Fixed body of a balance's weighing cell, indoors, 4,000 a year. Datum: x from mid-plane, y from load axis, z from mounting seat (mm).

- Seat: M4 screws from below at (±21, −69), (0, −108).
- Two guide strips, 34 wide, clamped over 8 mm at y −50: one under z 5, one on z 46; M3 at x ±12; 300 N push or pull. Each side of the upper strip needs its own height trim, ±0.04.
- Face at y −17: two pivot strips, 8 wide, M3 at x ±22, z 31, carrying 68 N; two 4 mm catch pins at x ±12, z 31.
- Lever: 6 wide, in the mid-plane above z 27, back to y −122.5. Its wings fill x ±26, y −23 to −17, z 13 to 21.
- Magnet: 48 across, on z 7 at y −89; 10 mm pilot; M3 at x ±21.
- Lever stop: M3 at (±12, −121.5), on z 46.
- Sensor board: M3 at x ±22, z 35.5, on y −126. Its sensor, 12 wide and 6 high, reaches 8.5 into the frame at x 0, z 35.5.
- Cover: M3 into x ±28 at y −80, z 3.5.

Nearly every seat here runs straight across the width, so one extruded section in 6061-T6 gives them all. It is sawn to 56 mm, stress-relieved and milled. Both guide pads are finished in one set-up, since they must be parallel.

A 14 mm slot, open above z = 25, lets the lever through. It also splits the upper guide's seat into two tongues, each 21 mm wide and 6 mm thick, on necks 1.8 mm thick and 10 mm long. An M3 x 0.25 screw in each tongue, at y = −59, bears on the body below and bends the neck. Two turns, 0.5 mm, raise the guide's hinge by about 0.08 mm. The screw can only push up, so from a pad at z = 46 the trim would run from 0 to +0.08 mm and miss the 0.04 mm downward. The upper pad therefore lies 0.04 mm lower, at z = 45.96; one turn brings the hinge to z = 46, with ±0.04 mm about it. At two turns the neck's root sees about 215 MPa, below the alloy's yield of some 275 MPa.

The face for the pivot strips overhangs the lever's wings and clears them by 6 mm above and 3 mm at the wall in front of them. The magnet stands on a 7 mm floor, and a 9 mm post carries stop and sensor board.

CAD program (build123d, mm):

```python
"""Cell frame. The mounting seat lies at z = 17 here, so every z is 17 mm more than in the brief."""

from build123d import *

FRAME_W, SLOT_W, SLOT_Z = 56, 14, 42
CELL_SEAT, SHELF, POST_Y, POST_T = 17, 24, -126, 9
CELL_SCREWS = [(-21, -69), (21, -69), (0, -108)]
GUIDE_LOW = 22
GUIDE_HIGH = 63
GUIDE_X = 12
PIER_Y = -50
CLAMP_W = 8
PIER_BACK = PIER_Y - 5
TRIM_X = 17.5
TRIM_Y = -59
TRIM_FLOOR = 47
TRIM_DROP = 0.04  # the upper guide's pad lies low by what one turn of the trim screws raises the hinge
TONGUE_T = 6
NECK_Y, NECK_L, NECK_T, NECK_TOP = -46, 10, 1.8, 62.3
PIVOT_X = 22
PIVOT_Y = -17
NOSE_Z = 48
JAW = 8
SHOCK_X = 12
SHOCK_D = 4
SHOCK_DEPTH = 12
POT_Y = -89
POT_SCREW_X = 21
PILOT_D = 10
BEAM_Z = 52.5
HOOD_SCREW_Y = -80
HOOD_SCREW_Z = 20.5
PRESS = 0.02
CELL_BOARD_SCREWS = [(-22, 0), (22, 0)]
UP = (Align.CENTER, Align.CENTER, Align.MIN)
SIDES = (-1, 1)
REARWARD = (0, 1, 0)
FORWARD = (0, -1, 0)
DOWNWARD = (0, 0, -1)


def facing(x, y, z, way):
    """A place whose z points along way."""
    return Plane((x, y, z), z_dir=way).location


def turned(*points):
    """A solid of revolution about z, from (radius, z) points."""
    with BuildPart() as part:
        with BuildSketch(Plane.XZ):
            Polygon(*points, align=None)
        revolve(axis=Axis.Z)
    return part.part


def drilled(places, d, depth):
    """Blind holes down each place's z, with the drill's point."""
    hole = turned((0, 0), (d / 2, 0), (d / 2, -depth), (0, -depth - 0.3 * d))
    return [place * hole for place in places]


def frame_section(stock=0):
    """The frame's extrusion, in y and z. The upper guide lies on two tongues, which the trim screws bend at their necks."""
    wall, cheek, pier, back = PIVOT_Y - 9, PIVOT_Y + stock, PIER_Y + CLAMP_W / 2, PIER_BACK
    low, high, foot = GUIDE_LOW - stock, GUIDE_HIGH + stock, CELL_SEAT - stock
    tail, pad, tongue, root = back - 8, high - TRIM_DROP, GUIDE_HIGH - TONGUE_T, NECK_Y + NECK_L
    with BuildSketch() as section:
        Polygon((POST_Y, foot), (back, foot), (back, low), (pier, low), (pier, SHELF), (wall, SHELF), (wall, NOSE_Z - JAW / 2),
                (cheek, NOSE_Z - JAW / 2), (cheek, NOSE_Z + JAW / 2), (root + 7, NOSE_Z + JAW / 2), (root + 7, NECK_TOP), (pier, NECK_TOP), (pier, pad),
                (tail, pad), (tail, tongue), (NECK_Y, tongue), (NECK_Y, NECK_TOP - NECK_T), (root, NECK_TOP - NECK_T), (root, TRIM_FLOOR), (tail, TRIM_FLOOR),
                (tail, SHELF), (POST_Y + POST_T, SHELF), (POST_Y + POST_T, high), (POST_Y, high), align=None)
        Polygon((back, SHELF + 7), (wall - 7, SHELF + 7), (wall - 7, TRIM_FLOOR - 7), (back, TRIM_FLOOR - 7), align=None, mode=Mode.SUBTRACT)
        fillet(section.vertices().filter_by_position(Axis.Y, tongue + 1, NECK_TOP - 1), 0.8)
    return section.sketch


with BuildPart() as frame:
    extrude(Plane.YZ * frame_section(), FRAME_W / 2, both=True)
    with Locations((0, 0, SLOT_Z)):  # room for the lever
        Box(SLOT_W, -3 * POST_Y, GUIDE_HIGH, align=UP, mode=Mode.SUBTRACT)
    for d, places in (4, CELL_SCREWS), (3, [(s * POT_SCREW_X, POT_Y) for s in SIDES]), (PILOT_D, [(0, POT_Y)]):
        with Locations(*places):
            Hole(d / 2)
    for s in SIDES:
        add(drilled([Pos(s * GUIDE_X, PIER_Y, GUIDE_HIGH), Pos(s * GUIDE_X, POST_Y + POST_T / 2, GUIDE_HIGH), facing(s * GUIDE_X, PIER_Y, GUIDE_LOW, DOWNWARD),
                     facing(s * PIVOT_X, PIVOT_Y, NOSE_Z, REARWARD), facing(s * FRAME_W / 2, HOOD_SCREW_Y, HOOD_SCREW_Z, (s, 0, 0))], 3, 9), mode=Mode.SUBTRACT)
    add(drilled([facing(x, POST_Y, BEAM_Z, FORWARD) for x, _ in CELL_BOARD_SCREWS], 3, 9), mode=Mode.SUBTRACT)
    add(drilled([facing(s * SHOCK_X, PIVOT_Y, NOSE_Z, REARWARD) for s in SIDES], SHOCK_D - PRESS, SHOCK_DEPTH), mode=Mode.SUBTRACT)
    with Locations([(s * TRIM_X, TRIM_Y, GUIDE_HIGH) for s in SIDES]):
        Hole(1.5, TONGUE_T)

result = frame.part
```
